- Holds a toy turret's neck down from below the deck, keeps its friction spring compressed, and limits the swing to 30 degrees each way.
- Datum: turret axis and the deck's underside.
- Neck: a 16.8 mm spigot, 14 mm inside, ending 0.9 mm below the deck. Its end has two pilot holes for 2.2 mm screws, 5.1 mm fore and aft of the axis, and four slots 3.2 wide and 3.5 deep at 50, 130, 230 and 310 degrees from the tail.
- Wave washer round the spigot: 17.2 x 24 mm, 30 N at 0.9 mm height.
- Deck stops: faces at ±50 degrees from the tail, from radius 13 to 19.6, reaching 3.9 mm below the deck. A ring of 13 mm inner radius joins them round the front.
- A 4.5 x 3.5 mm plug with two leads must pass through the middle.
- Worst push: 10 N at the barrel's tip, 94 mm from the axis.
- 100,000 a year.

The push makes 10 x 0.094 = 0.94 N m, too much to leave to two small screws. Four keys, 3 mm wide and 3.3 mm high, enter the neck's slots and carry about 31 N each on average at a 7.5 mm radius. That leaves the screws the spring's 30 N and any lift on the turret. The load is uneven, because a stop meets the lug on one side only and its 59 N also pushes the retainer sideways: the key nearest to that stop takes about 60 N. On its 3 x 2.1 mm root that is 10 MPa in shear and, at half the key's height, 31 MPa in bending, about half of acetal's yield strength.

The body is a 25 mm disc, so it backs the whole 24 mm washer and turns inside the 13 mm ring. It is 3 mm thick and ends level with the stops. A recess for the screw heads leaves 1.6 mm of material under them.

A lug spans 20 degrees each side of the tail. With stops at 50 degrees, that leaves the 30 degrees of swing. At a 16 mm radius it takes 59 N, across a root more than 8 mm wide. The middle is open, 5.2 x 6.7 mm, for the plug. I mould it in acetal, which slides well on the steel washer.

The model, in FreeCAD:

```python
"""Neck retainer. z is the turret's axis and points up from the ground under the tank, so the deck's underside lies at z = 47.6; x points to the tail."""

import math
import FreeCAD as App
import Part
from FreeCAD import Vector

DRAFT = 1
FINE_DRAFT = 0.6  # ribs, bores and seats
WALL = 1.6
CLEAR_D = 2.5
HEAD_ROOM_D = 4.7
WELL_Z = 49.8
WAVE_WASHER = (17.2, 24, 0.25, 0.9)  # bore, outside, sheet, working height
DECK_PAD = (40, WELL_Z - 2.2)  # diameter and underside of the thicker deck round the neck
RETAINER_Z = DECK_PAD[1] - WAVE_WASHER[3]
RETAINER_D = 25
RETAINER_T = 3
RETAINER_SCREW_X = 5.1
RETAINER_KEY = (3, 6, 8.1, 3.3)  # width, inner and outer face, height
RETAINER_KEY_ANGLES = (50, 130, 230, 310)
STOP_R = (13, 14.6)  # the open ring under the deck
STOP_REACH = 19.6  # of the two stops at the ring's ends
STOP_HALF_ANGLE = 20  # of the retainer's lug
WIRE_WAY = (5.2, 6.7)  # passes the plug and its two leads


def lean(height, degrees=DRAFT):
    return abs(height) * math.tan(math.radians(degrees))


def polar(radius, degrees):
    return radius * math.cos(math.radians(degrees)), radius * math.sin(math.radians(degrees))


def both_ways(half):
    """An outline that is symmetric about the x axis, from its half."""
    return [*half, *((x, -y) for x, y in half[::-1])]


def box_outline(x0, x1, y0, y1):
    return [(x0, y0), (x1, y0), (x1, y1), (x0, y1)]


def inset(points, by):
    """The polygon moved inward."""
    corners = [Vector(x, y, 0) for x, y in points]
    turn = math.copysign(1, sum(a.cross(b).z for a, b in zip(corners, corners[1:] + corners[:1])))
    moved = []
    for a, b, c in zip(corners[-1:] + corners[:-1], corners, corners[1:] + corners[:1]):
        u, v = (b - a).normalize(), (c - b).normalize()
        step = turn * by / (1 + u.dot(v))
        moved.append((b.x - (u.y + v.y) * step, b.y + (u.x + v.x) * step))
    return moved


def prism(points, z0, z1, draft=DRAFT):
    """The polygon at z0 drawn out to z1, narrowing by the draft; a negative draft widens."""
    foot = [Vector(x, y, z0) for x, y in points]
    head = [Vector(x, y, z1) for x, y in inset(points, lean(z1 - z0, draft))]
    return Part.makeLoft([Part.makePolygon(p + p[:1]) for p in (foot, head)], True, True)


def slab(x0, x1, y0, y1, z0, z1, draft=FINE_DRAFT):
    return prism(box_outline(x0, x1, y0, y1), z0, z1, draft)


def wire_way(z0, z1):
    return slab(-WIRE_WAY[0] / 2, WIRE_WAY[0] / 2, -WIRE_WAY[1] / 2, WIRE_WAY[1] / 2, z0, z1)


low, (key_w, key_in, key_out, key_h), reach = RETAINER_Z - RETAINER_T, RETAINER_KEY, RETAINER_SCREW_X + HEAD_ROOM_D / 2

retainer = Part.makeCone(RETAINER_D / 2 - lean(RETAINER_T, 2), RETAINER_D / 2, RETAINER_T, Vector(0, 0, low))
lug = prism(both_ways([polar(STOP_R[0] - 1.5, STOP_HALF_ANGLE), polar(STOP_REACH - 0.4, STOP_HALF_ANGLE)]), RETAINER_Z, low, FINE_DRAFT)  # stop lug
retainer = retainer.fuse(lug).removeSplitter()
retainer = retainer.cut(wire_way(low, RETAINER_Z))
retainer = retainer.cut(slab(-reach, reach, -HEAD_ROOM_D / 2, HEAD_ROOM_D / 2, RETAINER_Z - WALL, low, -DRAFT))

key = slab(key_in, key_out, -key_w / 2, key_w / 2, RETAINER_Z, RETAINER_Z + key_h)
for angle in RETAINER_KEY_ANGLES:  # keys into the spigot
    retainer = retainer.fuse(key.rotated(Vector(0, 0, 0), Vector(0, 0, 1), angle))
for s in (-1, 1):
    retainer = retainer.cut(Part.makeCylinder(CLEAR_D / 2, RETAINER_T, Vector(s * RETAINER_SCREW_X, 0, low)))

result = retainer.removeSplitter()
Part.show(result)
```
